The preload of a ball screw's two thrust bearings, about 150 N, is set and kept by this part, which must also hold 1,270 N of thrust and allow resetting in service. It works on the screw's M10 x 1 thread and presses on a ring of 13.5 mm outside diameter. Taking that ring's face as zero, a housing pocket of 22 mm diameter surrounds the first 1 mm; after that, fingers and tools reach it from above and from one side. A coupling follows directly behind it on the same screw, so every millimetre of length makes the machine longer. Production is 1,200 a year, for dry indoor use.

Preload this light needs only 0.2 x 150 N x 10 mm = 0.3 N m, which won't keep a nut from turning. Two M2 set screws of brass, a quarter turn apart, lock it on the thread; steel ones would bruise the thread and spoil it for resetting. One faces up and one sideways, where tools can reach.

I make it 4 mm thick. With half the thread's cylinder bearing, 1,420 N gives 1,420 / (0.5 x π x 10 x 4) = 23 N/mm², so length isn't needed for strength. The set screws sit at half thickness, 2 mm from the face, and so clear the pocket.

It is turned from 16 mm square bar of free-cutting steel. The flats are then there for a spanner without milling, and 3 mm of them stand outside the pocket. The corners are turned to 19 mm to run free in the 22 mm pocket.

Thread and bearing face are cut in one chucking, so the nut presses squarely. It is blackened against rust.

The part in CadQuery (millimetres):

```python
"""Locknut."""

import cadquery as cq

EDGE = 0.3  # broken edges of the turned corners
FIXED = (10, 22, 6, 13.8)  # thrust bearing 7900, which bears 1,400 N: bore (also the thread's diameter), outside, width, inner ring's outside
LOCKNUT_D = 19
LOCKNUT_AF = 16
LOCKNUT_T = 4
LOCK_SCREW_D = 2
LOCK_SCREW_TURNS = (90, 0)


nut = (
    cq.Workplane("XY")
    .circle(LOCKNUT_D / 2)
    .extrude(LOCKNUT_T)
    .edges("%CIRCLE")
    .chamfer(EDGE)
    .intersect(cq.Workplane("XY").rect(LOCKNUT_AF, LOCKNUT_AF).extrude(LOCKNUT_T))
    .cut(cq.Workplane("XY").circle(FIXED[0] / 2).extrude(LOCKNUT_T))  # M10 x 1
)

lock_screw = (
    cq.Workplane("YZ", origin=(0, 0, LOCKNUT_T / 2))
    .circle(LOCK_SCREW_D / 2)
    .extrude(LOCKNUT_D)
)
for turn in LOCK_SCREW_TURNS:
    nut = nut.cut(lock_screw.rotate((0, 0, 0), (0, 0, 1), turn))

result = nut
```
